Between the steel ram of a probe card station and the live metal seat that carries its chuck, this part must hold the seat firmly and isolate it by at least 1,000 MΩ at 500 V. Taking the ram's end face as zero, the ram is 16 mm across with a socket 11 mm in diameter and 11 mm deep; the seat has a 25 mm head whose underside lies at +1.5 mm and a 7.95 mm shank that ends at −7.5 mm, and earthed metal comes up to −0.5 mm around the ram when it is down, and on one side to +0.8 mm, where the edge of a metal cover lies 13.8 mm off the axis. Needles press on the chuck with up to 25 N as far as 22.5 mm off the axis, the chuck is screwed on and off by hand, isopropanol may run down from it, the room is at 18 to 28 °C, and the yearly need is 100.

G10 glass epoxy insulates well, is stiff enough to carry the chuck's height, stands isopropanol and takes adhesive. It is turned as one flanged sleeve, so no joint in the insulation lies between seat and ram.

The flange is 1.5 mm thick and the sleeve wall just under that. At 500 V this is about 340 V per millimetre, far below what the laminate withstands. Surface paths matter more, since dirt and solvent collect there. The flange is therefore as wide as the seat's head, 25 mm, which gives 1.5 + 4.5 = 6 mm over its rim to the ram and 2 mm to the earthed metal below. The cover's edge is nearer: 1.3 mm outside the head and 0.7 mm under it, or about 1.5 mm through air. That too is about 340 V per millimetre, where clean, dry air withstands some 3,000. The sleeve is 10 mm long and runs 2.5 mm past the shank, for about 4 mm around its lower end.

The sleeve is 10.95 mm outside and 8 mm inside, leaving 0.05 mm on each diameter for adhesive. The flange rests on the ram's end, and the sleeve takes the tilt of needles off the axis.

The model, in OpenSCAD:

```openscad
// Insulator.

$fn = 96;

EDGE = 0.3;
BOND = 0.05;
NECK_D = 25;
INSULATOR_T = 1.5;
SHANK_D = 8;
SLEEVE_D = 11;
SLEEVE_L = 10;

neck_r = NECK_D / 2;
shank_r = SHANK_D / 2;
sleeve_r = (SLEEVE_D - BOND) / 2;

module insulator() {
    rotate_extrude()
        polygon([
            [shank_r, -SLEEVE_L],
            [sleeve_r - EDGE, -SLEEVE_L],
            [sleeve_r, -SLEEVE_L + EDGE],
            [sleeve_r, 0],
            [neck_r - EDGE, 0],
            [neck_r, EDGE],
            [neck_r, INSULATOR_T],
            [shank_r, INSULATOR_T]
        ]);
}

insulator();
```
